Behind the elbow of our robot arm a belt drive and four moving cables need a cover. Datum is the housing's milled rear face, with y across from the middle and z up from the elbow axis. The opening is 134 mm wide and runs from z = 77 to 257, with 16 mm corners. The face round it is 160 mm wide, from z = 68 to 273, with 40 mm corners above, 18 mm corners below and a small round boss below for the lowest screw. M4 threads are at (0, 63), (0, 267), (±74, 121) and (±74, 212).

The cables loop out to 22 mm behind the face, near the middle, and must not rub. The cover takes knocks from roll cages and comes off whenever the belt is changed. IP40. 300 a year, and we can't make dies for it.

Depth comes first. The cables reach 22 mm, so the inside is 24 mm deep, and with a 4 mm wall the cover stands 28 mm off the housing.

Cage knocks call for a stiff shell with no sharp corner. A sand casting in A356 gives a domed shape from a simple pattern. The outline is 152 by 196 mm with 32 mm corners, and a 22 mm radius runs round the outer edge. The sides have 2° of draft. Inside, the posts behind the side and top screw seats have 2° too, widening toward the dome. They stand some 20 mm high, and with upright sides would drag the sand.

The screws lie at the rim, where six ears take them, so the room inside stays free for the belt. Each ear is milled to 4 mm thick, with a 10 mm seat that opens outward, so a driver comes straight on to the screw. The joint face is milled flat and rests on the housing all round the opening.

The model, in CadQuery:

```python
"""Elbow cover. Its joint face lies on z = 0 with the dome up; x is the brief's y, and y is the brief's z."""

from math import cos, radians, sin
import cadquery as cq


def polar(r, angle):
    return r * cos(radians(angle)), r * sin(radians(angle))


STOCK = 3
CLEAR = {3: 3.4, 4: 4.5, 5: 5.5, 6: 6.6, 8: 9, 10: 11, 16: 18}
HOOD_HALF, HOOD_Z, HOOD_DEPTH, HOOD_R, HOOD_WALL, EAR_T = 76, (68, 264), 28, 32, 4, 4
HOOD_MIDDLE = sum(HOOD_Z) / 2
HOOD_SCREWS = [(0, 267), (0, 63)] + [(u, v) for u in (-74, 74) for v in (121, 212)]
HOOD_EARS = (90, -90, 180, 180, 0, 0)  # the way each one points


def top(z, x=0, y=0):
    return cq.Workplane("XY", origin=(x, y, z))


def stadiums(z, length, r, shift, height, taper=0):
    """A round-ended prism at each screw, its centre shifted along the way the ear points."""
    solids = cq.Workplane("XY")
    for (x, y), angle in zip(HOOD_SCREWS, HOOD_EARS):
        u, v = polar(shift, angle)
        solids = solids.union(
            top(z, x + u, y + v).slot2D(length + 2 * r, 2 * r, angle).extrude(height, taper=taper)
        )
    return solids


def hood_outline(inset=0):
    return (
        cq.Sketch()
        .rect(2 * (HOOD_HALF - inset), HOOD_Z[1] - HOOD_Z[0] - 2 * inset)
        .vertices()
        .fillet(HOOD_R - inset)
    )


def hood_room():
    posts = (
        top(-STOCK - 1)
        .pushPoints(HOOD_SCREWS)
        .circle(8.5)
        .extrude(HOOD_DEPTH + 5, taper=-2)
    )  # posts, wider toward the dome
    return (
        top(-STOCK - 1, y=HOOD_MIDDLE)
        .placeSketch(hood_outline(HOOD_WALL))
        .extrude(HOOD_DEPTH + STOCK + 1 - HOOD_WALL, taper=2)
        .faces(">Z")
        .edges()
        .fillet(22 - HOOD_WALL)
        .cut(posts)
    )


def hood_casting():
    return (
        top(-STOCK, y=HOOD_MIDDLE)
        .placeSketch(hood_outline())
        .extrude(HOOD_DEPTH + STOCK, taper=2)
        .faces(">Z")
        .edges()
        .fillet(22)
        .union(stadiums(-STOCK, 3, 5.5, -1.5, EAR_T + STOCK + 2, 4))
        .cut(hood_room())
    )


joint_face = top(0, y=HOOD_MIDDLE).rect(180, 230).extrude(-7)
scallops = stadiums(EAR_T, 20, 5, 10, HOOD_DEPTH - EAR_T)
screw_holes = top(0).pushPoints(HOOD_SCREWS).circle(CLEAR[4] / 2).extrude(EAR_T)

result = hood_casting().cut(joint_face).cut(scallops).cut(screw_holes)
```
